A profile rail guides the lifting carriage, and it needs a true seat on a welded column. Design the piece between the rail and the column's web.

The rail is 45 mm wide and 1,620 mm long. Sixteen M12 screws hold it at 105 mm pitch, the first 22.5 mm from the end, and they reach 14 mm below the rail's foot. The web is a 10 mm plate with a 16 mm hole behind each screw. The rail's foot must end up 13 mm in front of the web, in one plane with a second rail 200 mm beside it. This rail is aligned to the second one, so it needs no shoulder. Each of its two runner blocks can pull with 19 kN, or with 10 kN while it pushes 15 kN sideways. The column's mast, with this web in it, is welded before anything is machined, and is set on its base after that. We build 120 columns a year, with one of these in each.

The seat has to be flat after welding, so I start with more metal than I need. The piece is a flat bar of S355, 45 x 15 mm, sawn to 1,620 mm and welded to the web. Once the mast is welded, and before it is set on its base, the bar's face is milled down to 13 mm, in one set-up with the other rail's seat. The 2 mm of stock covers the distortion.

The sixteen M12 threads are cut in that same set-up. They run through all 13 mm, a little more than one diameter of engagement. If two screws take a block's 19 kN, each sees 9.5 kN / 84 mm² = 113 MPa. Clamped at 40 kN each, three screws hold 16.5 kN sideways by friction while the block pulls with 10 kN. The holes in the web let the tap and the screw's tip run out.

The bar is as wide as the rail and has no shoulder, which leaves the rail free to be aligned.

CAD program (CadQuery, mm):

```python
"""Rail pad."""

import cadquery as cq

RAIL_L = 1620
RAIL_W = 45
RAIL_PITCH = 105
RAIL_HOLES = [RAIL_PITCH * (k - 7.5) for k in range(16)]
PAD_SEAT = 13

result = (
    cq.Workplane("XY")
    .box(RAIL_L, RAIL_W, PAD_SEAT, centered=(True, True, False))
    .pushPoints([(x, 0) for x in RAIL_HOLES])
    .circle(12 / 2)
    .cutThruAll()
)
```
